A cabinet door, 1,150 × 1,780 in 1.9 mm sheet, has to press evenly on a soft seal round its edge. One latch and three hinges hold it. We want a stiffener across the inside of the door near its top, and the same near its bottom.

From the door's centre, seen from the front with hinges on the left:
- the stiffeners' centrelines are at z = ±790;
- on the latch side they meet an upright frame member whose near face is at x = 425;
- the cabinet's folded edge on the hinge side ends at x = -545, and the door must swing past it;
- the seal begins at z = ±862.

The seal pushes back with 30 N per metre. There is 60 free behind the door sheet. That comes to 40 a year, indoors, painted with the door.

The load is light, so what counts is that the door's edge stays straight. A thin rectangular tube does this with little weight: 19.05 × 38.1 with a 1.9 wall, the same thickness as the door sheet, so both take the same light stitch welds.

The 38.1 side stands away from the door. This makes the tube about three times as stiff against the seal as it would be lying flat. Under 30 N/m it bends less than 0.1 mm over its length, and it uses 38 of the 60 available.

It is sawn square to 925. From the upright member it reaches to x = -500, which leaves 45 to the cabinet's folded edge. At 19 high it also stays well clear of the seal. A 6 mm hole is drilled at mid-length. S235 is enough, and top and bottom are the same piece.

The part in CadQuery (millimetres):

```python
"""Door rail, drawn from its end at the upright member. On the door, this program's z runs toward the hinges, x up, and y away from the sheet."""

import cadquery as cq

T2 = 1.9
VENT_D = 6  # lets the air out of welded tubes
DOOR_TUBE = (19.05, 38.1)
DOOR_RAIL_L = 925


def rounded_bar(w, h, r, length):
    return cq.Workplane("XY").rect(w, h).extrude(length).edges("|Z").fillet(r)


def tube(w, h, wall, length):
    """A vented length of hollow section along z."""
    bore = rounded_bar(w - 2 * wall, h - 2 * wall, wall, length)
    vent = (
        cq.Workplane("XZ", origin=(0, h / 2, length / 2))
        .circle(VENT_D / 2)
        .extrude(wall)
    )
    return rounded_bar(w, h, 2 * wall, length).cut(bore).cut(vent)


result = tube(*DOOR_TUBE, T2, DOOR_RAIL_L)
```
